- Limits how far a strap can run through a cam clutch on a back support suit, and covers a glued joint.
- The strap is nylon webbing, 50 mm wide and 1.5 mm thick. A latex band, 45 × 0.5 mm, overlaps its top end by 10 mm and pulls away from the clutch with up to 18 N. No needle may go through the latex.
- The strap slides on a floor in a slot 52 mm wide. The open cam leaves a gap of 2.5 mm above that floor.
- The stop meets the cam's rounded lobe at the end of travel, with up to 100 N on the strap. The lobe has pointed teeth where the stop's upper edge meets it.
- It lies against the wearer's back, over the vest, in sweat.
- 20 a year.

Two jobs share one place, so I make one block do both: it clamps the latex from above, and it is too thick to pass under the cam.

Solid woven belting, 4 mm thick, takes stitches and does not fold under the cam as soft webbing would. On the 1.5 mm strap it stands 5.5 mm off the floor, more than twice the cam's 2.5 mm gap. At 50 mm wide it matches the strap and clears the slot by 1 mm a side.

It is 16 mm long. The first 10 mm are bonded over the latex, so that the latex is held on both faces. The last 6 mm step down by 0.5 mm onto the bare strap and are bar-tacked there. That stitched end faces the cam, so the 100 N goes into thread and webbing and not into the glue. The belting is cut flat and pressed to the small step.

The model, in build123d:

```python
"""Strap stop. Bonded over the elastic's lower end, and bar-tacked down onto the strap below it. It stands 5.5 off the floor, and cannot pass the open cam's 2.5."""

import math
from build123d import *

RIGHT, LEFT = 1, -1
WEBBING = 50
STRAP_STOP, STOP_STEP, STITCH_LAND = (16, WEBBING, 4), (6, 15), 6      # no needle goes through rubber: it is bonded on both faces, and the stitches lie on a land beyond its end
ELASTIC_T = 0.5


def across(point, side=LEFT):
    return Vector(side * point.X, point.Y, point.Z)


def square(way):
    """A quarter turn to the left, in the flat."""
    return Vector(-way.Y, way.X)


class Fold:
    """A round fold that begins on the line start-end and runs off to its right. A negative radius is hollow."""

    def __init__(self, normal, start, end, radius, degrees):
        self.normal, self.start, self.end, self.radius, self.degrees = normal, start, end, radius, degrees
        self.axis, self.length = (end - start).normalized(), (end - start).length
        self.ahead, self.width = self.axis.cross(normal), abs(radius) * math.radians(degrees)

    def frame(self, run):
        """Point, direction and normal of the cloth, so far past the start."""
        bent = min(max(run, 0), self.width)
        cos, sin = math.cos(bent / self.radius), math.sin(bent / self.radius)
        normal, ahead = self.normal * cos + self.ahead * sin, self.ahead * cos - self.normal * sin
        return self.start + (normal - self.normal) * self.radius + ahead * (run - bent), ahead, normal

    def beyond(self):
        point, ahead, normal = self.frame(self.width)
        return Plane(point + self.axis * self.length / 2, x_dir=ahead, z_dir=normal)

    def lifted(self, layer):
        return Fold(self.normal, self.start + self.normal * layer, self.end + self.normal * layer, self.radius + layer, self.degrees)

    def reversed(self):
        point, _, normal = self.frame(self.width)
        return Fold(normal, point + self.axis * self.length, point, self.radius, self.degrees)

    def flipped(self):
        return Fold(-self.normal, self.end, self.start, -self.radius, self.degrees)

    def mirrored(self):
        return Fold(across(self.normal), across(self.end), across(self.start), self.radius, self.degrees)


def folded(plane, width, steps):
    """Folds square across a strap that runs along the plane's x: (flat before it, radius, degrees) for each."""
    folds = []
    for flat, radius, degrees in steps:
        middle = plane.origin + plane.x_dir * flat
        folds.append(Fold(plane.z_dir, middle - plane.y_dir * width, middle + plane.y_dir * width, radius, degrees))
        plane = folds[-1].beyond()
    return folds


class Lay:
    """A plane, whose coordinates are those of the flat pattern, and the rows of folds that lead away from it."""

    def __init__(self, plane, *rows):
        self.plane, self.folds = plane, []
        for row in rows:
            origin, x, y, before = plane.origin, plane.x_dir, plane.y_dir, None
            for fold in row:
                at, way = (Vector(v.dot(x), v.dot(y)) for v in (fold.start - origin, fold.ahead))
                self.folds.append((fold, at, way, before))
                point, ahead, _ = fold.frame(fold.width)
                x, y, past = ahead * way.X - fold.axis * way.Y, ahead * way.Y + fold.axis * way.X, at + way * fold.width
                origin, before = point - x * past.X - y * past.Y, len(self.folds) - 1

    def nearest(self, flat):
        """The number of the fold next to a point of the pattern."""
        def away(k):
            fold, at, way, _ = self.folds[k]
            run, along = (flat - at).dot(way), (flat - at).dot(square(way))
            return math.hypot(max(-run, run - fold.width, 0), max(-along, along - fold.length, 0))
        return min(range(len(self.folds)), key=away)

    def frame(self, flat, layer=0, k=None):
        """Where a point of the pattern lies when worn, with the pattern's x and the normal there."""
        fold, at, way, _ = self.folds[self.nearest(flat) if k is None else k]
        point, ahead, normal = fold.frame((flat - at).dot(way))
        return point + fold.axis * (flat - at).dot(square(way)) + normal * layer, ahead * way.X - fold.axis * way.Y, normal

    def point(self, flat, layer=0):
        return self.frame(flat, layer)[0]

    def place(self, flat, layer):
        """What moves the pattern round that point to where it is worn."""
        point, x, normal = self.frame(flat, layer)
        return Plane(point, x_dir=x, z_dir=normal).location * Pos(-flat)

    def seat(self, flat, layer, way):
        """The plane that touches the cloth there, with its x along a direction of the pattern."""
        point, x, normal = self.frame(flat, layer)
        return Plane(point, x_dir=x * way.X + normal.cross(x) * way.Y, z_dir=normal)

    def spot(self, *point):
        """The point of the pattern under a point in space."""
        def middle(fold):
            d = point - fold.frame(fold.width / 2)[0]
            return (d - fold.axis * min(max(d.dot(fold.axis), 0), fold.length)).length - fold.width / 2

        point = Vector(*point)
        fold, at, way, _ = min(self.folds, key=lambda f: middle(f[0]))
        d, (end, ahead, _) = point - fold.start, fold.frame(fold.width)
        run = d.dot(fold.ahead)
        if run > 0:
            past = (point - end).dot(ahead)
            run = fold.width + past if past > 0 else fold.radius * math.atan2(run / fold.radius, 1 + d.dot(fold.normal) / fold.radius)
        return at + way * run + square(way) * d.dot(fold.axis)

    def curve(self, points):
        return Edge.make_spline([self.spot(p) for p in points])

    def line(self, start, end):
        return Edge.make_line(self.spot(start), self.spot(end))

    def strip(self, k, begin, end):
        _, at, way, _ = self.folds[k]
        along = square(way) * self.folds[k][0].length
        return Face(Wire.make_polygon([at + way * begin, at + way * end, at + way * end + along, at + way * begin + along]))


def drape(piece, pattern, lay, layer, thick, side=RIGHT):
    """Lays a flat pattern on the wearer and gives it its thickness, as extrude does on a plane."""
    whole = pattern.sketch.face()
    blank = Face(whole.outer_wire())
    rim, cells, strips, skin = Compound(blank.edges()), [], [], []
    for k, (fold, at, way, _) in enumerate(lay.folds):
        inside = lambda p: 0 < (p - at).dot(square(way)) < fold.length and 1e-4 < (p - at).dot(way) < fold.width - 1e-4
        parts = 1 + int(fold.width / 25)
        cuts = sorted({*(fold.width * i / parts for i in range(parts + 1)), *((p - at).dot(way) for p in map(Vector, blank.vertices()) if inside(p))})
        for begin, end in zip(cuts, cuts[1:]):
            if end - begin > 1e-5 and (common := blank.intersect(lay.strip(k, begin, end))):
                cells += [(face, k, True) for face in common.faces()]
        if cells and cells[-1][1] == k:
            strips.append(lay.strip(k, 0, fold.width))
    cells += [(face, None, False) for face in (ShapeList([blank - strips]).faces() if strips else [blank])]
    for cell, k, bent in cells:
        free = [e for e in cell.edges() if rim.distance_to(e @ 0.5) < 1e-6]
        if bent:
            fold, at, way, _ = lay.folds[k]
            rails, count = [], 5 + int(fold.degrees / 12)
            for edge in free:
                points = sorted(edge.positions([i / (count - 1) for i in range(count)]), key=lambda p: round((p - at).dot(way), 5))
                pair = [Edge.make_spline([lay.frame(p, h, k)[0] for p in points], parameters=list(range(count))) for h in (layer, layer + thick)]
                skin.append(Face.make_surface_from_curves(*pair))
                if (points[-1] - points[0]).dot(way) > 1e-5:
                    rails.append(pair)
            skin += [Face.make_surface_from_curves(a, b) for a, b in zip(*rails)]
        else:
            flat = next((e @ 0.5 for e in cell.edges() if e not in free), cell.center())
            place = lay.place(flat, layer)
            skin += [cell.moved(place), cell.moved(place * Pos(0, 0, thick)), *(Face.extrude(e.moved(place), Plane(place).z_dir * thick) for e in free)]
    solid = Solid(Shell(skin))
    for hole in map(Face, whole.inner_wires()):
        solid -= Solid.extrude(hole, (0, 0, thick + 4)).moved(lay.place(hole.center(), layer - 2))
    add(solid if side == RIGHT else solid.mirror(Plane.YZ), clean=False)
    piece.part.cloth = (whole, lay, layer, thick, side)


(length, width, thick), (radius, slope) = STRAP_STOP, STOP_STEP
ramp = (ELASTIC_T - 2 * radius * (1 - math.cos(math.radians(slope)))) / math.sin(math.radians(slope))
over_elastic = Plane.XY.offset(ELASTIC_T + thick / 2)
with BuildPart() as stop:
    with BuildSketch() as pattern:
        Rectangle(length, width, align=(Align.MIN, Align.CENTER))
    drape(stop, pattern, Lay(over_elastic, folded(over_elastic, width, [(length - STITCH_LAND, radius, slope), (ramp, -radius, slope)])), -thick / 2, thick)

result = stop.part
```
